So that a child can see which end of a toy quadcopter is the front, a dummy camera lens sits in the nose wall at the joint of the two body halves, and it must stay put while the upper half lies open on the bench. Measured from the lens's axis and the wall's outer face, the wall is 0.9 mm thick; the halves meet 1 mm above the axis, the upper half has a square notch 2.6 mm wide with its floor 1.7 mm from the axis, the lower half closes over it with a round notch 2.7 mm across that widens to 3 mm at the joint, and a circuit board begins 2.7 mm behind the face. It carries no load beyond knocks and a poking finger, and 100,000 are needed a year.

The lens only has to look like one, so it is an opaque ABS injection moulding. A 4.4 mm head covers the notches from outside. A shallow recess in it holds a small dome, which stays 0.1 mm below the rim and is spared from scratches.

Behind the head, a 1.35 mm long neck crosses the wall. Its upper part is square and 2.64 mm wide, so it presses 0.04 mm into the upper notch and can't turn. The other side is round and fits the lower half's notch. A flange 4 mm wide and 1 mm thick keeps the lens from being pulled out, and ends at least 0.3 mm before the board.

Head and flange trap the neck, so the mould splits along the axis, with a slide for the face.

The part in FreeCAD (millimetres):

```python
"""Nose lens. A dummy lens along Z; the square foot of its neck is pressed into the upper half's notch, and the lower half closes over it.

The upper half lies toward -Y, and the face looks toward +Z. The back of the head is z = 0, 0.15 in front of the wall's outer face.
"""

import FreeCAD as App
import Part
from FreeCAD import Vector

LENS_D = 4.4
LENS_H = 1.1
LENS_NECK_D, LENS_NECK_L, LENS_FLANGE_W, LENS_FLANGE_T = 2.6, 1.35, 4, 1
LENS_KEY, LENS_PRESS = 1.7, 0.04  # the neck's square foot reaches so far from the axis, and is so tight in the upper half's notch

neck_r = (LENS_NECK_D + LENS_PRESS) / 2

lens = Part.makeCylinder(LENS_D / 2, LENS_H)
lens = lens.makeFillet(0.35, [e for e in lens.Edges if e.CenterOfMass.z > LENS_H - 0.01])

right, left = Vector(neck_r, 0, 0), Vector(-neck_r, 0, 0)
arc = Part.Arc(right, Vector(0, neck_r, 0), left).toShape()
foot = Part.makePolygon([left, Vector(-neck_r, -LENS_KEY, 0), Vector(neck_r, -LENS_KEY, 0), right])
neck = Part.Face(Part.Wire([arc] + foot.Edges)).extrude(Vector(0, 0, -LENS_NECK_L))
lens = lens.fuse(neck).removeSplitter()

flange = Part.makeBox(LENS_FLANGE_W, LENS_KEY + neck_r, LENS_FLANGE_T,
                      Vector(-LENS_FLANGE_W / 2, -LENS_KEY, -LENS_NECK_L - LENS_FLANGE_T))
lens = lens.fuse(flange).removeSplitter()

lens = lens.cut(Part.makeCone(1.1, 1.4, 0.4, Vector(0, 0, LENS_H - 0.4)))
dome = Part.makeSphere(1.6, Vector(0, 0, LENS_H - 1.7), Vector(0, 0, 1), 50, 90, 360)
lens = lens.fuse(dome).removeSplitter()

result = lens
Part.show(result)
```
